Design the drive-end flange of a small servo motor, 8000 a year, which bolts the motor to the machine and carries its fixed bearing and shaft seal. From the mounting face: 55 mm square, pilot 40 j6 by 2.5 mm forward, four M5 screws on a 63 mm circle. A 12 x 28 x 8 bearing starts 14.5 mm behind the face, takes 374 N radially and all axial load, and is bonded and held by a 1.2 mm circlip; the shaft's own circlip, about 18 mm across, turns just ahead of it. The seal, 24 x 4.5 mm, starts at 8 mm. The motor housing begins 9 mm behind the face, with a 46 mm bore, M3 threads on a 54 mm circle at 30° and every 90°, and a 2 mm dowel at radius 28.3, 60°, standing out 2.5 mm; angles run counter-clockwise from the right, seen from behind. The winding's resin starts at 26.4 mm. Coolant spray reaches the outside.

Hub, spigot and pockets would mean a lot of milling from solid, so at this volume I die-cast the flange in A380 and machine only the faces, pilot, spigot, bores and holes.

The bearing seat is 28.02 mm, a slip fit that leaves room for the bonding compound. In front of it a 2 mm web with a 22 mm bore is the bearing's shoulder, and the shaft's circlip turns freely inside it. A groove behind the seat takes the circlip. The hub ends at 26 mm, 0.4 mm short of the resin.

The rear spigot is 45.95 mm across and 5 mm long, with an O-ring groove. Four M3 screws go in from the front, their heads sunk 3.2 mm so that they stay below the mounting face. A ring pocket round the hub and four cored slots in the back take out metal and keep the casting's walls more even.

The part in build123d (millimetres):

```python
"""Front flange."""

import math
from build123d import *

FRAME, FRAME_R = 55, 4.5
HALF = FRAME / 2
STOCK = 0.5  # machining stock on the die castings
CAST_R = 0.8  # inside corners of the die castings
LEAD = 0.5  # lead-in of bores and spigots
BREAK = 0.3
SLIP = 0.05  # play of a spigot in its bore
CLEAR = {2: 2.4, 2.5: 2.9, 3: 3.4}
DOWEL_HOLE_D = 2.2
DOWEL_HOLE = 3.5
GLAND_W = 2
GLAND_DEEP = 1.15
GLAND_AT = 1.4
SPIGOT_L = 5
FLANGE_T, FLANGE_DRAFT = 9, 1.6
PILOT_D, PILOT_H = 40, 2.5
MOUNT_PCD, MOUNT_D = 63, 5.8
TIE_PCD, TIE_ANGLE, TIE_SINK_D, TIE_SINK = 54, 30, 6, 3.2
FRONT_DOWEL_AT = (28.3, 60)  # radius and angle
SEAL_D = 24
SEAL_AT = 8
SEAL_W = 4.5
SEAT_PLAY = 0.02  # the bearing's outer ring slips into its H7 seat and is bonded there
WEB_D = 22  # between seal and bearing
FRONT_BEARING, FRONT_BEARING_AT = (12, 28, 8, 17.1), 14.5  # 6001-2RS C3: bore, outside, width, inner ring
BORE_GROOVE_D = 29.4
BORE_GROOVE_W = 1.3
HUB_D, HUB_END = 33, 26
POCKET_D, POCKET_FLOOR = 41, 3.5
SAVER_AT, SAVER_W, SAVER_FLOOR, SAVER_END = 25, 2.1, 4, 10  # cored slots in the back, ending so many degrees from each screw
OUT_DRAFT, IN_DRAFT, BORE_DRAFT = 1.5, 3, 2.5  # short cast walls
FRONT_BORE = 46


def slope(degrees):
    return math.tan(math.radians(degrees))


def polar(radius, degrees):
    return radius * math.cos(math.radians(degrees)), radius * math.sin(math.radians(degrees))


def half_section(points):
    """A closed outline of (r, z) or (r, z, corner radius), ready to revolve about z."""
    with BuildSketch(Plane.XZ) as section:
        Polygon(*[p[:2] for p in points], align=None)
        for r, z, radius in (p for p in points if len(p) == 3):
            fillet(section.vertices().sort_by_distance((r, z, 0))[0], radius)
    return section.sketch


def bore_section(d, start, end):
    return half_section([(0, start), (d / 2, start), (d / 2, end), (0, end)])


def ring_section(inner, outer, start, end):
    return half_section([(inner / 2, start), (outer / 2, start), (outer / 2, end), (inner / 2, end)])


def spigot_lathe_cut(d, face, way):
    """What is turned off round a spigot that stands on a face: the face, the seat, the O-ring's groove and the lead-in."""
    r, z = d / 2, lambda along: face + way * along
    return half_section([(r, z(0)), (r, z(GLAND_AT)), (r - GLAND_DEEP, z(GLAND_AT)), (r - GLAND_DEEP, z(GLAND_AT + GLAND_W)), (r, z(GLAND_AT + GLAND_W)),
                         (r, z(SPIGOT_L - LEAD)), (r - LEAD, z(SPIGOT_L)), (r - LEAD, z(SPIGOT_L + 1)), (FRAME, z(SPIGOT_L + 1)), (FRAME, z(0))])


MOUNT_HOLES = [polar(MOUNT_PCD / 2, 45 + 90 * k) for k in range(4)]
TIE_SCREWS = [polar(TIE_PCD / 2, TIE_ANGLE + 90 * k) for k in range(4)]
FRONT_DOWEL = polar(*FRONT_DOWEL_AT)
FRONT_BEARING_END = FRONT_BEARING_AT + FRONT_BEARING[2]


def flange_casting():
    """The front flange as it leaves the die; the parting lies on the plate's back."""
    nose, back, rim, end = -PILOT_H - STOCK, FLANGE_T + STOCK, FLANGE_T + SPIGOT_L + STOCK, HUB_END + STOCK
    seal_floor, bearing_floor = SEAL_AT + SEAL_W - STOCK, FRONT_BEARING_AT + STOCK
    seal, bearing, web, spigot = SEAL_D / 2 - STOCK / 2, FRONT_BEARING[1] / 2 - STOCK / 2, WEB_D / 2 - STOCK / 2, FRONT_BORE / 2 + STOCK / 2
    with BuildPart() as casting:
        with BuildSketch(Plane.XY.offset(back)):
            RectangleRounded(FRAME, FRAME, FRAME_R)
        extrude(amount=-back - STOCK, taper=FLANGE_DRAFT)
        revolve(half_section([(0, nose), (PILOT_D / 2 + STOCK / 2, nose), (PILOT_D / 2 + STOCK, -STOCK, STOCK), (spigot + 1, -STOCK), (spigot + 1, back),
                              (spigot + SPIGOT_L * slope(OUT_DRAFT), back, STOCK), (spigot, rim), (POCKET_D / 2, rim), (POCKET_D / 2, end), (0, end)]))
        revolve(half_section([(HUB_D / 2, end), (HUB_D / 2 + (end - POCKET_FLOOR) * slope(OUT_DRAFT), POCKET_FLOOR, CAST_R),
                              (POCKET_D / 2 - (rim - POCKET_FLOOR) * slope(BORE_DRAFT), POCKET_FLOOR, CAST_R), (POCKET_D / 2, rim), (HALF, rim), (HALF, end)]), mode=Mode.SUBTRACT)
        revolve(half_section([(0, nose), (seal, nose), (seal - (seal_floor - nose) * slope(BORE_DRAFT), seal_floor, STOCK), (web - STOCK / 2, seal_floor), (web, bearing_floor),
                              (bearing - (end - bearing_floor) * slope(BORE_DRAFT), bearing_floor, CAST_R), (bearing, end), (0, end)]), mode=Mode.SUBTRACT)
        with BuildSketch(Plane.XY.offset(back)):
            with Locations(*MOUNT_HOLES):
                Circle((MOUNT_D - STOCK) / 2)
            with Locations(*TIE_SCREWS):
                Circle((CLEAR[3] - BREAK) / 2)
        extrude(amount=-back - STOCK, taper=OUT_DRAFT, mode=Mode.SUBTRACT)
        with BuildSketch(Plane.XY.offset(back)):
            for start in range(TIE_ANGLE, 360, 90):
                SlotArc(Edge.make_circle(SAVER_AT, start_angle=start + SAVER_END, end_angle=start + 90 - SAVER_END), SAVER_W)
        extrude(amount=SAVER_FLOOR - back, taper=IN_DRAFT, mode=Mode.SUBTRACT)
    return casting.part


def flange_bore():
    """Seal recess, web and bearing seat, from the pilot's face rearward."""
    seal, web, seat = SEAL_D / 2, WEB_D / 2, (FRONT_BEARING[1] + SEAT_PLAY) / 2
    return [(seal + BREAK, -PILOT_H), (seal, BREAK - PILOT_H), (seal, SEAL_AT + SEAL_W), (web, SEAL_AT + SEAL_W), (web, FRONT_BEARING_AT),
            (seat, FRONT_BEARING_AT), (seat, HUB_END - LEAD), (seat + LEAD, HUB_END)]


pilot, clip = PILOT_D / 2, FRONT_BEARING_END
with BuildPart() as flange:
    add(flange_casting())
    revolve(half_section([(0, -PILOT_H), (pilot - BREAK, -PILOT_H), (pilot, BREAK - PILOT_H), (pilot, 0), (FRAME, 0), (FRAME, -FLANGE_T), (0, -FLANGE_T)]), mode=Mode.SUBTRACT)
    revolve(spigot_lathe_cut(FRONT_BORE - SLIP, FLANGE_T, 1), mode=Mode.SUBTRACT)
    revolve(ring_section(POCKET_D - 2, FRAME, FLANGE_T + SPIGOT_L, HUB_END), mode=Mode.SUBTRACT)
    split(bisect_by=Plane.XY.offset(HUB_END), keep=Keep.BOTTOM)
    revolve(half_section([(0, -PILOT_H), *flange_bore(), (0, HUB_END)]), mode=Mode.SUBTRACT)
    revolve(bore_section(BORE_GROOVE_D, clip, clip + BORE_GROOVE_W), mode=Mode.SUBTRACT)
    with Locations(*MOUNT_HOLES):
        Hole(MOUNT_D / 2)
    with Locations(*[Pos(x, y) * Rot(X=180) for x, y in TIE_SCREWS]):
        CounterBoreHole(CLEAR[3] / 2, TIE_SINK_D / 2, TIE_SINK)
    with Locations((*FRONT_DOWEL, FLANGE_T)):
        Hole(DOWEL_HOLE_D / 2, DOWEL_HOLE)

result = flange.part
```
